A drive wheel of a 15 t cart hangs from a pedestal under the frame. The pedestal's inner upright plate carries the bearing that locates the wheel sideways, and it needs stiffening against side load.

Datum: the foot of the upright's inner face.
- The upright is 20 mm thick, 170 wide at the foot and 350 at the head.
- The bearing pad below reaches 30 mm out from the face. The bed plate above is at 125 mm.
- A chain guard stands 42 mm from the face over the whole height.
- Two stiffeners per upright, centred 60 mm either side of the wheel axis, in line with 20 mm tie plates on the upright's other side.
- The wheel pushes sideways with up to 7 kN, 245 mm below the bed plate.
- Dusty indoor floor; 160 pieces a year.

The side push bends the upright about its thin direction: 7 kN x 245 mm = 1.7 kN m at the bed plate. The 20 mm plate alone would carry that, but it would flex and let the wheel lean. Two ribs 40 deep at the head raise its second moment from 0.23 to about 1.6 million mm⁴, seven times, and leave about 47 MPa at their edges.

I cut the rib from 20 mm S235 plate, matching the tie behind it so that force passes straight through the upright. It is 125 high and fills the gap from pad to bed. The foot is 30 wide, flush with the pad's edge, and it widens to 40 by half height, which stays 2 mm off the guard. The inner corner is left square, so the upright's own fillet welds stop on either side of it. It needs no machining, only paint after welding.

CAD program (OpenSCAD, mm):

```openscad
// Pedestal gusset.

$fn = 96;

FLOOR_GAP = 50;
SKIRT_H = 390;
BEAM_Z = FLOOR_GAP + SKIRT_H;
WHEEL_D = 350;
AXLE_Z = WHEEL_D / 2;
HOUSING_H = 95;
BED_T = 20;
PLATE_T = 20;
BED_Z = BEAM_Z - BED_T;
PAD_T = 25;
PAD_Z = AXLE_Z + HOUSING_H;
PEDESTAL_H = BED_Z - PAD_Z - PAD_T;

module gusset() {
    linear_extrude(height = PLATE_T)
        polygon([[0, 0], [30, 0], [40, PEDESTAL_H / 2], [40, PEDESTAL_H], [0, PEDESTAL_H]]);  // takes the located bearing's side load
}

gusset();
```
